A flat equipment tray in an aircraft's body sags and shakes between its supports, which upsets the motion sensors on it. It is to be stiffened from above by one rib along each side.

Stations count aft from the tray's front end.

- The tray is 1.5 mm phenolic laminate, at least 50 mm wide from 28 mm on and 300 mm long.
- Each rib stands 22.2 mm from the middle. Slots for it, 1.7 x 10.8 mm, are centred at 44, 88, 148, 202, 246 and 286.
- A circuit board, 44 mm wide, lies 8 mm above the tray from 82 to 142, so its edges overhang the ribs.
- Nothing may stand out under the tray, which slides through rails.
- Load: about 0.1 kg of equipment at 3 g.
- Six ribs a year.

Height does the stiffening, and the circuit board limits it. I make the rib 7 mm high, which leaves 1 mm under the board's edge. With two such ribs the full tray section has a second moment of area near 400 mm⁴, against 14 mm⁴ for the plate alone.

The same 1.5 mm phenolic laminate as the tray insulates beside the board and expands with the plate it is bonded to. It is a flat shape, so it is laser-cut.

The rib is 268 mm long, from station 30 to 298. Both ends slope down to 2 mm, over 16 mm in front and 8 mm behind, because bending fades toward the ends. Six tabs, 10 mm long, drop into the slots with epoxy. They are 1.3 mm deep, 0.2 mm less than the tray's thickness, so they can't catch in the rails. Their corners are chamfered 0.5 mm to find the slots.

The part in CadQuery (millimetres):

```python
"""Tray rib, lying flat: x runs aft from its front end, 30 mm behind the tray's; y runs up from the tray's top.

TRAY_FROM, TRAY_TO and STIFFENER_TABS count from the aircraft's nose tip; take off 148 for stations on the tray.
"""

import cadquery as cq

SLIP = 0.2  # the tabs end this far above the tray's underside
LEAD_IN = 0.5
TRAY_FROM = 148
TRAY_TO = 446
TRAY_T = 1.5
TONGUE_L = 30
STIFFENER_H = 7
STIFFENER_TAB = 10
STIFFENER_TABS = (192, 236, 296, 350, 394, 434)
STIFFENER_FROM = TRAY_FROM + TONGUE_L

length = TRAY_TO - STIFFENER_FROM
rib = (
    cq.Workplane("XY")
    .polyline([(0, 0), (length, 0), (length, 2), (length - 8, STIFFENER_H), (16, STIFFENER_H), (0, 2)])
    .close()
    .extrude(TRAY_T)
    .pushPoints([(y - STIFFENER_FROM, 0) for y in STIFFENER_TABS])
    .rect(STIFFENER_TAB, 2 * (TRAY_T - SLIP))
    .extrude(TRAY_T)
    .edges("|Z")
    .edges("<Y")
    .chamfer(LEAD_IN)
)

result = rib
```
